A clamp for a 46 mm cable conduit has to be held beside a robot's gear case, just where no metal lies under it. The nearest support is a milled land on the casting. With the clamp's centre as the datum and the land's face as the plane, the land covers x from 32 to 78 mm and y from −22 to 82. The conduit crosses the centre at 24° to y, leaning toward −x. The clamp's base is 40 x 28 mm, the longer side across the conduit, with two M5 inserts 28 apart, open only from below. Expect pulls of 100 N in any direction, and spray. The robot needs one, so 200 a year.

The clamp can stand level with the land, so a flat plate is enough and no bend is needed. It is laser cut from 4 mm S355 and powder coated.

Two 5.5 mm holes, 28 apart, take the clamp's screws from below, where the plate hangs free beside the land. Two 6.6 mm holes for M6 lie over the land, 27 mm apart, so that a pull can't turn the plate round a single screw. The outline simply wraps the four holes, with 5 mm corners: 36 mm wide at the clamp's outer end and up to 58 over the land.

A lift of 100 N at the clamp acts 47 mm from the line of the two M6 screws. That is 4.7 N m over about 120 mm³, or some 40 MPa. Strength is no issue; the thickness keeps the clamp from trembling as the conduit swings.

CAD program (build123d, mm):

```python
"""Barrel plate. It lies on the land's face, z = 0, with the clamp's centre over the origin. Here y runs along the conduit: these axes are turned 24 degrees anticlockwise from those in which the land is given."""

import math
from typing import NamedTuple
from build123d import *

LEAD = 0.5
FRAME = 5
BRACKET = 4
THREADS = {  # ISO metric: pitch, tap drill, clearance hole, counterbore, ISO 4762 head, key
    3: (0.5, 2.5, 3.4, 6.5, 5.5, 2.5), 4: (0.7, 3.3, 4.5, 8, 7, 3), 5: (0.8, 4.2, 5.5, 10, 8.5, 4),
    6: (1, 5, 6.6, 11, 10, 5), 8: (1.25, 6.8, 9, 14, 13, 6), 10: (1.5, 8.5, 11, 17.5, 16, 8),
    12: (1.75, 10.2, 13.5, 20, 18, 10), 16: (2, 14, 17.5, 26, 24, 14)}
PLUG_THREADS = {8: (1, 7, 8), 12: (1.5, 10.5, 10)}  # grease plugs DIN 906: pitch, tap drill, length
NEAR = Rot(90, 0, 0)
FLIP = Rot(180, 0, 0)


def lift(z):
    return Pos(0, 0, z)


def polar(radius, angle):
    return radius * math.cos(math.radians(angle)), radius * math.sin(math.radians(angle))


def rounded(corners):
    """The arcs (x, y, radius) that round a polygon's corners (x, y, radius); hollow ones come out negative."""
    if sum(a[0] * b[1] - a[1] * b[0] for a, b in zip(corners, corners[1:] + corners[:1])) < 0:
        corners = corners[::-1]
    arcs = []
    for k, (x, y, radius) in enumerate(corners):
        back, on = ((Vector(*corners[i % len(corners)][:2]) - Vector(x, y)).normalized() for i in (k - 1, k + 1))
        centre = Vector(x, y) + (back + on) * (radius / abs(back.cross(on).Z))
        arcs.append((centre.X, centre.Y, math.copysign(radius, on.cross(back).Z)))
    return arcs


def tangents(arcs, inset=0):
    """From each arc to the next, anticlockwise: where the straight begins and ends, and the radius that follows it."""
    runs = []
    for (x0, y0, r0), (x1, y1, r1) in zip(arcs, arcs[1:] + arcs[:1]):
        out = Vector(*polar(1, math.degrees(math.atan2(y1 - y0, x1 - x0) - math.acos((r0 - r1) / math.hypot(x1 - x0, y1 - y0)))))
        runs.append((Vector(x0, y0) + out * (r0 - inset), Vector(x1, y1) + out * (r1 - inset), r1 - inset))
    return runs


def outline(arcs, inset=0, z=0):
    """The wire that lies round the arcs as a belt does round wheels."""
    if len(arcs) == 1:
        return Wire.make_circle(arcs[0][2] - inset, Plane((*arcs[0][:2], z)))
    runs, edges = tangents(arcs, inset), []
    for (a, b, radius), (c, _, _) in zip(runs, runs[1:] + runs[:1]):
        edges += [Edge.make_line(a, b)] + ([Edge.make_tangent_arc(b, b - a, c)] if abs(radius) > 1e-6 else [])
    return lift(z) * Wire(edges)


def prism(arcs, z0, z1, inset=0):
    return Solid.extrude(Face(outline(arcs, inset, z0)), Vector(0, 0, z1 - z0))


def plate(corners, z0, z1, radius=0):
    return prism(rounded([(*corner, radius) for corner in corners]), z0, z1)


def rod(diameter, z0, z1):
    return Solid.make_cylinder(diameter / 2, abs(z1 - z0), Plane((0, 0, min(z0, z1))))


def spun(corners):
    """A solid of revolution about z from the corners (radius, z) or (radius, z, rounding) of its section."""
    return Solid.revolve(NEAR * Face(outline(rounded([(*c, 0)[:3] for c in corners]))), 360, Axis.Z)


def stepped(start, outside, inside=(), lead=LEAD, sharp=()):
    """The section of a turned piece: from z = start, steps (diameter, z of its end) outside and inside; a third number is the diameter at the end of a cone.
    Square edges that stand out are chamfered, but not those of the diameters in sharp."""
    def side(steps):
        levels = [start] + [step[1] for step in steps]
        return list(dict.fromkeys((d / 2, z) for k, (first, _, *last) in enumerate(steps) for d, z in zip((first, *(last or [first])), levels[k:])))
    points = side(outside) + side(inside or [(0, outside[-1][1])])[::-1]
    way, section = math.copysign(1, outside[-1][1] - start), []
    for before, here, after in zip(points[-1:] + points, points, points[1:] + points[:1]):
        back, on = Vector(*before) - Vector(*here), Vector(*after) - Vector(*here)
        if lead and 2 * here[0] not in (0, *sharp) and way * on.cross(back).Z > 0 and abs(on.dot(back)) < 1e-6 and min(back.length, on.length) > 3.2 * lead:
            section += [tuple(Vector(*here) + v.normalized() * lead)[:2] for v in (back, on)]
        else:
            section.append(here)
    return section


def remove(*solids):
    add(list(solids), mode=Mode.SUBTRACT)


class Hole(NamedTuple):
    """A hole that runs down the place's -z. Kinds: through, blind, flat, reamed, tapped, countersunk."""
    place: Location
    kind: str
    d: float
    depth: float
    thread: float = 0  # length of a blind thread
    above: float = 0  # metal that it also clears above its place
    fine: bool = False  # it takes a grease plug

    def pitch_and_core(self):
        return (PLUG_THREADS if self.fine else THREADS)[self.d][:2]

    def solid(self):
        if self.thread:
            section = stepped(self.above, [(self.d, -self.thread), (self.pitch_and_core()[1], -self.depth)], lead=0)
        elif self.kind == "countersunk":
            section = [(0, 0), (self.d / 2, 0), (0, -self.d / 2)]
        else:
            return self.place * rod(self.d, self.above, -self.depth)
        return self.place * spun(section)


def tapped(place, size, thread, above=0):
    return Hole(place, "tapped", size, thread + 2 * THREADS[size][0], thread, above)


class Screws(NamedTuple):
    """A set of screws. Each head bears at a place's origin; grip is the way from there to the thread, sunk the depth of its counterbore."""
    size: int
    length: float
    places: list
    grip: float
    sunk: float = 0
    standard: str = "ISO4762"
    washer: tuple = (0, 0, 0)  # under each head, and part of the grip

    def at(self, frame):
        return self._replace(places=[frame * p for p in self.places])

    def within(self, frame):
        return self.at(frame.inverse())

    def clear(self, depth=None):
        (_, _, hole, bore, _, _), (_, outside, under) = THREADS[self.size], self.washer
        bores = [Hole(p * lift(self.sunk), "flat", outside + LEAD if under else bore, self.sunk + under) for p in self.places if self.sunk]
        return bores + [Hole(p * lift(-under), "through", hole, depth or self.grip - under) for p in self.places]

    def tap(self, wall=0):
        """Their blind threads, or threads right through a wall."""
        thread = math.ceil(self.length - self.grip + 1.5 * THREADS[self.size][0])
        return [Hole(p * lift(-self.grip), "tapped", self.size, wall) if wall else tapped(p * lift(-self.grip), self.size, thread) for p in self.places]


def screws(size, length, spots, head, face, sunk=0, standard="ISO4762", washer=(0, 0, 0)):
    """Screws along z at the spots: their heads bear at z = head, and their threads begin at z = face."""
    return Screws(size, length, [Pos(x, y, head) * (FLIP if face > head else Rot()) for x, y in spots], abs(face - head), sunk, standard, washer)


BARREL_PLATE_SCREWS = screws(6, 16, [(42, -28), (48, -2)], BRACKET, 0, standard="ISO7380")


def pierce(diameter, places, depth=FRAME):
    remove(*[place * rod(diameter, depth, -depth) for place in places])


CLAMP_SCREWS = screws(5, 12, [(-14, 0), (14, 0)], -BRACKET, 0, standard="ISO7380")

with BuildPart() as piece:
    add(plate([(-24, -18), (28, -40), (54, -40), (62, 18), (-24, 18)], 0, BRACKET, 5))
    pierce(THREADS[6][2], BARREL_PLATE_SCREWS.places)
    pierce(THREADS[5][2], CLAMP_SCREWS.at(lift(BRACKET)).places)

result = piece.part
```
